Upright in a front corner of a rolling under-bed. It ties the tall front panel to the lower side wall. Heights are from the walls' lower edge.

- Front panel: 22 mm thick, 259 high; its show face must stay unbroken.
- Side wall: 122 mm high, 15 thick. M6 x 30 bolts come through it at 36 and 86 mm up, 15 mm behind the front panel.
- When the bed is slammed home, the panel's top is pushed outward. This corner's share is 670 N at 254 mm up.
- Free room: 30 mm from the side wall, 32 mm from the front panel, 279 mm high.
- A mattress, 1,905 x 990 mm with 50 mm corner radii, lies centred in a well of 1,917 x 1,010 mm.
- Hidden indoors. 4,000 a year, half for each corner.

The slam tries to peel the panel off above the side wall, so the batten runs 240 mm up, 118 mm beyond the side. If it took all the bending alone, the worst place would be the screw hole 120 mm up: 670 x (254 - 120) = 90 N·m, about 53 MPa in the 18 x 30 mm section less its hole and bevels. Beech breaks at about 100.

Five countersunk holes, 52 mm apart, take 45 mm screws from behind. They go 15 mm into the panel and stop short of its face. Glue shares the load; the joint is still to be tested.

Both inner edges are bevelled 4 mm. The mattress corner then clears by 1 mm, where a square edge would dig in by 1.6 mm. The 8.5 mm holes for threaded inserts go right through, so one batten serves either corner. It is sawn from planed strip and drilled.

The model, in CadQuery:

```python
"""Front batten. z = 0 is halfway up the side wall, 61 mm above the walls' lower edge."""

import cadquery as cq

WALL_H = 122
SIDE_BOLT_PITCH = 50
BLOCK_T, BLOCK_W = 18, 30
BLOCK_BEVEL = 4
BATTEN_L, BATTEN_SCREWS, BATTEN_SCREW_PITCH = 240, 5, 52  # holds the front panel above the side wall
INSERT_HOLE = 8.5
SCREW_HOLE = 4.5
SINK = 8


def row(count, pitch, middle=0):
    return [middle + (i - (count - 1) / 2) * pitch for i in range(count)]


BATTEN_SCREW_Z = row(BATTEN_SCREWS, BATTEN_SCREW_PITCH, (BATTEN_L - WALL_H) / 2)

length = BATTEN_L
screw_z = BATTEN_SCREW_Z

piece = (
    cq.Workplane("XY", origin=(0, 0, -WALL_H / 2))
    .box(BLOCK_T, BLOCK_W, length, centered=(True, True, False))
    .edges("|Z and >Y")
    .chamfer(BLOCK_BEVEL)
)
piece = (
    piece.copyWorkplane(cq.Workplane("ZX", origin=(0, BLOCK_W / 2, 0)))
    .pushPoints([(z, 0) for z in screw_z])
    .cskHole(SCREW_HOLE, SINK, 90)
)
piece = (
    piece.copyWorkplane(cq.Workplane("YZ", origin=(BLOCK_T / 2, 0, 0)))
    .pushPoints([(0, z) for z in row(2, SIDE_BOLT_PITCH)])
    .hole(INSERT_HOLE)
)

result = piece
```
